A plastic wheel on a garden robot can't take its shaft's drive and nut directly, so this part goes between them, and the wheel is moulded round it in a boss 27 mm across. From the shaft's step, which is 14 mm across, a hexagon 9.9 mm across flats runs out for 17 mm, and an M8 nut with a 24 mm washer clamps at 18 mm. It passes on 3 N m in both directions, outdoors, and 100,000 are needed a year.

On the shaft's small hexagon 3 N m means about 11 MPa even with full contact, and more at the corners once there is play. That would wear polypropylene, so the hub is metal: A380, die-cast at this volume.

Outside, a larger hexagon, 19 mm across flats and 15.5 mm long, spreads the same torque to about 3 MPa on the plastic. It narrows by 1.5° a side toward the nut, which is also the casting's draft. A 24 mm flange, 2.5 mm thick, at the inner end keeps the wheel against the washer, which stops it from sliding off the narrow end.

The hub is 18 mm long, 1 mm more than the shaft's hexagon, so the nut clamps metal against the step and the plastic can't creep loose. The hole is cast with taper from both ends and then broached to 10.06 mm, for an even fit along its length.

The part in FreeCAD (millimetres):

```python
"""Wheel hub. z runs outward along the axle from the plane of the wheel's rim: the shaft's step is at z = -28, the nut's washer at z = -10."""

import math
import FreeCAD as App
import Part
from FreeCAD import Vector

DISH_Z = -10
HUB_END = -28
WHEEL_HUB_FLATS = 19
WHEEL_HUB_FLANGE = (24, 2.5)
WHEEL_HUB_DRAFT = 1.5
SEAT_FLATS = 10


def polar(r, degrees):
    return r * math.cos(math.radians(degrees)), r * math.sin(math.radians(degrees))


def slope(degrees):
    return math.tan(math.radians(degrees))


def outline(flats, z):
    """A hexagonal wire at height z, with a corner on +x."""
    points = [Vector(*polar(flats / math.sqrt(3), a), z) for a in range(0, 360, 60)]
    return Part.makePolygon(points + points[:1])


def hexagon(flats, start, end, draft=0.0):
    """A hexagonal prism, flats across at start, which narrows by the draft toward end."""
    first = outline(flats, start)
    if not draft:
        return Part.Face(first).extrude(Vector(0, 0, end - start))
    last = outline(flats - 2 * abs(end - start) * slope(draft), end)
    return Part.makeLoft([first, last], True, True)


def wheel_hub_form():
    """The hub's outside: a hexagon that drives the plastic wheel, and a flange that keeps the wheel against the washer."""
    flange, thick = WHEEL_HUB_FLANGE
    disc = Part.makeCone(flange / 2, flange / 2 - thick * slope(WHEEL_HUB_DRAFT), thick, Vector(0, 0, HUB_END))
    drive = hexagon(WHEEL_HUB_FLATS, HUB_END + thick, DISH_Z, draft=WHEEL_HUB_DRAFT)
    return disc.fuse(drive).removeSplitter()


hub = wheel_hub_form().cut(hexagon(SEAT_FLATS + 0.06, HUB_END, DISH_Z))

result = hub
Part.show(result)
```
